Five cross walls keep a welded box beam square; ten a year. Datum: the inner face of the beam's deck, on its middle line.

The side walls' inner faces are 1,231 mm apart and the back lies 654 mm from the deck. The long seams between walls and deck are welded through before the cross walls' own seams, and need 20 mm of room in the corners.

At times the beam stands on its back on four round feet, 127 mm across, under two of the walls, 250 mm to each side of the middle. Each foot then passes on about 31 kN. Cables run the beam's length through a 90 mm passage, 63.5 mm from the deck. The beam's end plates have 210 mm openings, 425 mm to each side and 423.5 mm from the deck; an arm with a lamp should get through in line with them. The beam should be light.

A plain plate that fills the box's section stops it from racking. It is laser-cut from 9.53 mm S355, 1,231 x 654 mm, and the cut edge is good enough to weld. The corners are cut off by 25 mm, which clears the beam's long seams.

Most of the middle does little work, so a 392 mm hole takes weight out. Two 250 mm openings line up with those in the end plates and are wider, so nothing catches an arm. A 90 mm hole near the deck passes the cables.

What remains between the large hole and each opening is a post about 105 mm wide, and it stands right over a foot. It takes 31,000/(105 × 9.53) = 31 MPa. All five are alike, so any of them can go over the feet.

The model, in CadQuery:

```python
"""Beam rib. x runs across the beam from its middle line, y from the deck toward the back; the deck's inner face lies at y = 21.5."""

import cadquery as cq

FACE_Z = -15
PORT_D = 250
BEAM_PORTS = [(-425, 445), (425, 445)]
END_CABLE_HOLE = (0, 85, 90)
BEAM_Y, WEB_LAND, BEAM_TOP = 633, 8, 685
FACING_T = 9.1
DECK_T = 25.4
WEB_T = 9.53
BED_T = 2
DECK_Z = FACE_Z + FACING_T + BED_T
DECK_TOP = DECK_Z + DECK_T
WEB_H, WEB_Y = BEAM_TOP - WEB_T - DECK_TOP, BEAM_Y - WEB_LAND
RIB_CORNER = 25

wide = WEB_Y - WEB_T

result = (
    cq.Workplane("XY", origin=(0, DECK_TOP, 0))
    .box(2 * wide, WEB_H, WEB_T, centered=(True, False, False))
    .edges("|Z")
    .chamfer(RIB_CORNER)
    .faces(">Z")
    .workplane(origin=(0, 0, 0))
    .pushPoints(BEAM_PORTS)
    .hole(PORT_D)
    .pushPoints([END_CABLE_HOLE[:2]])
    .hole(END_CABLE_HOLE[2])
    .pushPoints([(0, DECK_TOP + WEB_H * 0.6)])
    .hole(WEB_H * 0.6)
)
```
